The apron is the lowest front panel of a service cart that drives among visitors, where shoes and trolleys hit first. It covers the floor structure between the front wheels.

Datum: floor under the wheel axis on the centre line; x rearward, y across, z up.
- Outer surface: the body's styled shape (supplied), about x = −142 at z = 184 on the centre line and curving back under the cart near z = 90.
- Nose panel above: lower edge at z = 231, with a 3 mm seam.
- Tyres: inner sides at y = ±213, turning; keep 10 mm away.
- Two ultrasonic sensors, 10 mm in diameter, look out at y = ±45, z = 222 from a black insert that is bonded behind this panel. Both need a clear view.
- A mounting batten is bonded behind it around z = 180, up to y = ±100.
- Fifty a year, white, indoor use.

A curved white panel at fifty a year is a job for thermoforming: one simple tool, then trimming on a router. ASA, 3 mm, takes knocks and is coloured through, so a scratch from a shoe stays white.

The surface always faces forward as it drops away toward the floor, so it leaves the tool in one pull along x. I let it run back under the cart to x = −62. This hides the floor's edge and stiffens the lower rim, where kicks land.

The sides end at y = ±198, 15 mm from the tyres. The top edge at z = 228 leaves the 3 mm seam.

For the sensors I cut a slot that is open at the top, from z = 214 upward. It is 162 mm wide at the bottom and 174 mm at the edge, with 3.5 mm corners. Both sensors look through it, and it reads as one dark line under the nose.

The part in build123d (millimetres):

```python
"""Apron."""

import math
from functools import cache
from build123d import *

LEFT, RIGHT = -1, 1
SIDES = (LEFT, RIGHT)
NOSE_PLAN = [(0, 0), (0, 0.43), (44, 1), (14, 1), (105, 1), (280, 1)]
TAIL_PLAN = [(0, 0), (0, 0.45), (22, 1), (8, 1), (70, 1), (170, 1)]
BODY_ROWS = [(87, -30, 570, 120, 1.6), (93, -165, 750, 300, 2.7), (112, -136, 770, 240, 1.3), (150, -141, 795, 264, 0.9), (260, -152, 784, 261), (450, -150, 789, 261), (620, -146, 796, 265), (740, -130, 788, 252)]
WALL = 3  # formed panels
FAR = 1500  # beyond every piece
APRON_TOP, APRON_HALF, APRON_END = 228, 198, -62
FRONT_SLOT_BOTTOM, FRONT_SLOT_HALF = 214, (81, 87)
FRONT = (-1, 0, 0)


def block(x0, x1, y0, y1, z0, z1):
    return Solid.make_box(abs(x1 - x0), abs(y1 - y0), abs(z1 - z0), Plane((min(x0, x1), min(y0, y1), min(z0, z1))))


def rounded(points):
    """A face from corners (x, y) or (x, y, radius)."""
    with BuildSketch() as sketch:
        add(Face(Wire.make_polygon([p[:2] for p in points])))
        for x, y, r in (p for p in points if len(p) > 2):
            fillet(sketch.vertices().sort_by_distance((x, y, 0))[0], r)
    return sketch.sketch.face()


def bezier(points, t):
    n = len(points) - 1
    weights = [math.comb(n, k) * t ** k * (1 - t) ** (n - k) for k in range(n + 1)]
    return [sum(w * v for w, v in zip(weights, axis)) for axis in zip(*points)]


def refined(points):
    """The same curve, with two guide points more."""
    for n in (len(points), len(points) + 1):
        points = [points[0], *[bezier(points[k - 1:k + 1], 1 - k / n) for k in range(1, n)], points[-1]]
    return points


def inset(net, wall):
    """The guide points of the patch that lies one wall further in."""
    def spots(guide, du=0, dv=0):
        spread = lambda points, shift: [bezier(points, k / (len(points) - 1) + shift) for k in range(len(points))]
        return [Vector(p) for row in zip(*[spread(column, dv) for column in zip(*[spread(row, du) for row in guide])]) for p in row]

    inner, e = list(zip(*map(refined, zip(*map(refined, net))))), 1e-4
    goals = [p - (a - b).cross(c - d).normalized() * wall for p, a, b, c, d in zip(*(spots(inner, *step) for step in ((0, 0), (e, 0), (-e, 0), (0, e), (0, -e))))]
    for _ in range(40):
        misses = (goal - spot for goal, spot in zip(goals, spots(inner)))
        inner = [[tuple(Vector(p) + next(misses)) for p in row] for row in inner]
    return inner


def plan_of(nose, tail=TAIL_PLAN):
    """Gives the guide points of a row's left half: its nose, its side and its tail."""
    def plan(z, front, rear, half, stretch=1):
        ahead = [(front + d, -share * half, z) for d, share in nose]
        behind = [(rear - d * stretch, -share * half, z) for d, share in tail[::-1]]
        return ahead, [ahead[-1], behind[0]], behind
    return plan


def hull(rows, plan, wall, ends):
    """A smooth body through guide rows, or with a wall the room inside it; ends lifts the room's floor and ceiling."""
    nets = [[plan(*row)[k] for row in rows] for k in range(3)]
    if wall:
        nets = [inset(net, wall) for net in nets]
        for k, lift in zip((0, -1), ends):
            for net in nets:
                net[k] = [(x, y, rows[k][0] + lift) for x, y, _ in net[k]]
    for row in zip(*nets):
        row[0][0], row[2][-1] = (row[0][0][0], 0, row[0][0][2]), (row[2][-1][0], 0, row[2][-1][2])
        row[1][:] = row[0][-1], row[2][0]
    nets = [[[(x, side * y, z) for x, y, z in row] for row in net] for net in nets for side in SIDES]
    caps = [Face(Wire([Edge.make_bezier(*net[k]) for net in nets])) for k in (0, -1)]
    return Solid(Shell([Face.make_bezier_surface(net) for net in nets] + caps))


@cache
def skin(wall=0):
    return hull(BODY_ROWS, plan_of(NOSE_PLAN), wall, (wall, 0))


def panel(body, bounds, depths=(0, WALL)):
    """The part of a body's wall, or of another layer, that lies within bounds."""
    with BuildPart() as part:
        add(block(*bounds))
        add(body(depths[0]), mode=Mode.INTERSECT)
        add(body(depths[1]), mode=Mode.SUBTRACT)
    return part.part


def front_slot_outline():
    low, high = FRONT_SLOT_HALF
    return rounded([(-low, FRONT_SLOT_BOTTOM, 3.5), (low, FRONT_SLOT_BOTTOM, 3.5), (2 * high - low, 2 * APRON_TOP - FRONT_SLOT_BOTTOM), (low - 2 * high, 2 * APRON_TOP - FRONT_SLOT_BOTTOM)])


@cache
def make_apron():
    with BuildPart() as part:
        add(panel(skin, (-FAR, APRON_END, -APRON_HALF, APRON_HALF, 0, APRON_TOP)))
        extrude(Plane.YZ * front_slot_outline(), amount=200, dir=FRONT, mode=Mode.SUBTRACT)
    return part.part


result = make_apron()
```
